Every tooth of the motor's stator gets one of these at each end, 288,000 a year: it carries the coil round the steel and holds the wire ends. Heights count from the stack's end, x from the motor's axis along the tooth.

- Tooth: 8.4 wide from x 33 to 40.6, with a 14.4 wide shoe inside and the yoke outside; hole 1.6 at x 36.8. The next tooth is 30° on.
- Liners, 0.25 thick, lie on both flanks and stand 3 out.
- Coil: 0.6 wire from x 33.4 to 40.1, building up 4.2 thick at the inner end and 6 at the outer.
- Barbed pins, 1 x 7, at x 41.1, are pressed into the caps of the rear end only: two in each, 3 either side of the middle, and on one tooth a third between them, which clocks the circuit board. The board rests at 12.4.
- Insulating tape, 0.12 thick in all, is wound round the caps, and a ring of 42.6 inner radius surrounds it; the rotor, 30.8 in radius, passes inside.

Wire may reach 155 °C; keep it 3 mm from steel.

Wire at 155 °C under winding tension rules out the cheaper polyesters, so the cap is moulded in PPS with 40 % glass.

A foot 3.2 high follows the tooth's outline, no wider than the steel along the flanks, so the liners run up beside it and end 0.2 below its top. Above it the saddle is 0.25 wider on each side and covers their edges. It rises to 4.2, with 0.9 radii for the wire to bend round.

Two walls hold the coil. Its outer end builds to 4.2 + 6 = 10.2, so that wall is 10.4 high; the inner end reaches 8.4 under a wall of 8.9. The outer wall is up to 2.3 thick, enough for pin holes 2.8 deep and 0.01 under the pins' size. A post on it rises 2 mm more, to 12.4, and bears the board. A tapered peg below, 3 long, places the cap on the tooth.

CAD program (build123d, mm):

```python
"""End cap. A foot with the tooth's outline, and on it the saddle and walls that carry the coil over the tooth's end. The outer wall takes two terminal pins, and its post bears the board"""

import math
from build123d import *

BOSS_DRAFT = 3
MOULD_DRAFT = 0.6
FILM_T = 0.25
TOOTH_W, YOKE_X, SHOE_X, SHOE_W, SHOE_SLOPE = 8.4, 40.6, 33, 14.4, 25
CAP_PEG_X = 36.8
COIL_IN = 33.4
COIL_OUT = 40.1
SADDLE_H = 4.2
SADDLE_R = 0.9
CAP_IN, CAP_IN_H, CAP_OUT_R, CAP_OUT_H, CAP_OUT_W, CAP_FOOT_H = 31.9, 8.9, 42.4, 10.4, 15, 3.2
POST_W = 2.4
POST_H = 2
PIN_X = 41.1
PIN_Y = 3
PIN_D = 1
PIN_DEPTH = 2.8
PIN_FIT = 0.01
PEG_D = 1.5
PEG_L = 3
ON_END, HANGING = (Align.CENTER, Align.CENTER, Align.MIN), (Align.CENTER, Align.CENTER, Align.MAX)


def tan(angle):
    return math.tan(math.radians(angle))


def corners(x, y):
    return [(x, y), (-x, y), (-x, -y), (x, -y)]


COIL_ENDS = [(PIN_X, -PIN_Y), (PIN_X, PIN_Y)]


def outline(points, plane=Plane.XY):
    """A closed outline through (x, y) or (x, y, corner radius)."""
    with BuildSketch() as flat:
        with BuildLine():
            Polyline(*[p[:2] for p in points], close=True)
        make_face()
        for x, y, radius in (p for p in points if len(p) > 2):
            fillet(flat.vertices().sort_by_distance((x, y, 0))[0], radius)
    return plane * flat.sketch


def drafted(sketch, height, angle, mode=Mode.ADD):
    """Draws a flat sketch out along Z (backwards if the height is negative), narrowing by the angle."""
    for face in sketch.faces():
        extrude(face if face.normal_at().Z * height > 0 else -face, amount=abs(height), taper=angle, mode=mode)


def bosses(spots, d, z, height, angle=BOSS_DRAFT, mode=Mode.ADD):
    """Drafted round bosses or cored holes that rise from z and are d across at their tip."""
    with Locations(*[Plane((x, y, z), z_dir=(0, 0, math.copysign(1, height))) for x, y in spots]):
        Cone(d / 2 + abs(height) * tan(angle), d / 2, abs(height), align=ON_END, mode=mode)


flank, wide, top = TOOTH_W / 2, TOOTH_W / 2 + FILM_T, Plane.XY.offset(CAP_FOOT_H)
side = lambda s: [(CAP_IN, s * (flank + 1)), (SHOE_X - tan(SHOE_SLOPE), s * (flank + 1)), (SHOE_X, s * flank, 0.5), (YOKE_X, s * flank, 0.5), (YOKE_X, s * CAP_OUT_W / 2), (CAP_OUT_R + 1, s * CAP_OUT_W / 2)]
with BuildPart() as cap:
    with BuildSketch():
        add(outline(side(-1) + side(1)[::-1]))
        Circle(CAP_OUT_R, mode=Mode.INTERSECT)
    extrude(amount=CAP_FOOT_H)
    extrude(outline([(-wide, CAP_FOOT_H), (wide, CAP_FOOT_H), (wide - 0.01, SADDLE_H, SADDLE_R), (0.01 - wide, SADDLE_H, SADDLE_R)], Plane.YZ.offset(COIL_IN - 0.5)),
            amount=COIL_OUT - COIL_IN + 1, dir=(1, 0, 0))
    drafted(outline([(CAP_IN, -SHOE_W / 2, 0.4), (COIL_IN, -SHOE_W / 2, 0.4), (COIL_IN, SHOE_W / 2, 0.4), (CAP_IN, SHOE_W / 2, 0.4)], top), CAP_IN_H - CAP_FOOT_H, MOULD_DRAFT)
    with BuildSketch(top, mode=Mode.PRIVATE) as wall:
        Circle(CAP_OUT_R)
        with Locations((COIL_OUT, 0)):
            Rectangle(5, CAP_OUT_W, align=(Align.MIN, Align.CENTER), mode=Mode.INTERSECT)
    drafted(wall.sketch, CAP_OUT_H - CAP_FOOT_H, MOULD_DRAFT)
    drafted(outline([((COIL_OUT + CAP_OUT_R) / 2 + x, y) for x, y in corners(1, POST_W / 2)], Plane.XY.offset(CAP_OUT_H)), POST_H, MOULD_DRAFT)
    with Locations(*[(x, y, CAP_OUT_H) for x, y in COIL_ENDS], (PIN_X, 0, CAP_OUT_H + POST_H)):
        Cylinder((PIN_D - PIN_FIT) / 2, PIN_DEPTH, align=HANGING, mode=Mode.SUBTRACT)
    bosses([(CAP_PEG_X, 0)], PEG_D - 0.1, 0, -PEG_L, 1)

result = cap.part
```
